- Four of these hold the front cover of a desktop router between its two uprights. The cover is a flat 2 mm aluminium sheet of 0.3 kg that meets the uprights' inner faces edge-on, so it has nothing to be screwed to.
- Each corner of the sheet is held from the front by an M3 x 8 screw on a 0.8 mm lock washer, 4 mm from the upright's face and 14.5 mm from the sheet's upper or lower edge.
- The upright is 15 mm aluminium plate and may be tapped M3, 9 mm deep.
- Behind the sheet, a rubber stop leaves 8 mm of depth. Moving parts leave 20 mm beside the upright. Nothing may show past the sheet's edge.
- Chips, dust and constant light vibration.
- 3,200 a year; one piece should suit all four corners.

The sheet needs a thread that faces forward, fixed to a face that looks sideways. A short block drilled both ways gives that, so I saw it from 8 mm square 6061 bar and drill it in a jig. The bar just fills the 8 mm in front of the rubber stop, and its face still carries a 5.7 mm M3 button head.

The cover's thread goes right through the middle. An M3 x 8 screw spends 2.8 mm on sheet and washer, which leaves 5.2 mm in the thread.

Two 3.4 mm holes cross it, 7 mm above and below, for screws into the upright. With one screw the block could swivel as the cover is tightened. At 24 mm long it keeps 3.3 mm of metal beyond these holes and stays 2.5 mm inside the sheet's edge.

Every hole is a through hole and the pattern is symmetrical, so the same piece fits left, right, top and bottom.

The part in CadQuery (millimetres):

```python
"""Cover cleat."""

import cadquery as cq

CLEAT_W, CLEAT_L, CLEAT_SCREW_PITCH = 8, 24, 14
CLEAR = {2: 2.4, 3: 3.4, 4: 4.5, 5: 5.5, 6: 6.6, 8: 9}
SIDES = (-1, 1)

cleat = (
    cq.Workplane("XY")
    .box(CLEAT_W, CLEAT_W, CLEAT_L)
    .faces("<Y")
    .workplane(origin=(0, 0, 0))
    .hole(3)
    .faces(">X")
    .workplane(origin=(0, 0, 0))
    .pushPoints([(0, s * CLEAT_SCREW_PITCH / 2) for s in SIDES])
    .hole(CLEAR[3])
)

result = cleat
```
